Between the rear of a servo's motor and its control board there must be a 0.7 mm gap, and this part sets it. The board is soldered to the motor's pins while pressed against it, and it must insulate.

Measure from the motor's axis. Three 0.6 mm pins stand at y 3.5, x −2.8, 0 and 2.8. Five 0.4 mm pins stand at y −4, 1.27 mm apart and centred on x 0. The board's resistors lie in two rows along y 0.2 and y −2.45, from x −3 toward the +x edge. The room round the motor is 11.6 mm across. The motor gets warm, up to about 80 °C. We'll need 20,000 yearly.

A flat disc 0.7 mm thick sets the gap over most of the motor's end and keeps the board square while it is soldered. At 11.3 mm across it drops into the 11.6 mm room without sticking.

PA6 insulates, stands the 80 °C and the short heat of soldering, and is cheap to injection mould. Both faces are plain, so the gate belongs in the edge.

The three thick pins get 1.0 mm holes. The five thin ones share one slot 1.0 mm wide, because separate holes at 1.27 mm pitch would leave webs of only 0.27 mm. Two slots 1.1 mm wide take the resistors. They open at the +x edge, and 1.55 mm of material stays between them to bear on the board.

The model, in CadQuery:

```python
"""Board spacer. It slips over the motor's pins, and the board is soldered tight against it."""

import cadquery as cq

Z_BOARD = 1.9
MOTOR_L = 12
Z_MOTOR = 15.4
PHASE_PINS = [(2.8 * k, 3.5) for k in range(-1, 2)]  # from the motor's axis
HALL_PINS = [(1.27 * k, -4) for k in range(-2, 3)]
BOARD_T = 0.8
SPACER_D, SPACER_T, SPACER_HOLE_D = 11.3, Z_MOTOR - MOTOR_L - Z_BOARD - BOARD_T, 1
RESISTOR_ROWS, RESISTOR_SLOT_W, RESISTOR_SLOT_X = (0.2, -2.45), 1.1, -3  # the board's resistors under the motor lie in two slots

spacer = (
    cq.Workplane("XY")
    .circle(SPACER_D / 2)
    .pushPoints(PHASE_PINS)
    .circle(SPACER_HOLE_D / 2)
    .pushPoints([HALL_PINS[2]])
    .slot2D(HALL_PINS[-1][0] - HALL_PINS[0][0] + SPACER_HOLE_D, SPACER_HOLE_D)
    .extrude(SPACER_T)
    .pushPoints([(SPACER_D / 2, y) for y in RESISTOR_ROWS])
    .slot2D(SPACER_D - 2 * RESISTOR_SLOT_X + RESISTOR_SLOT_W, RESISTOR_SLOT_W)
    .cutBlind(SPACER_T)
)

result = spacer
```
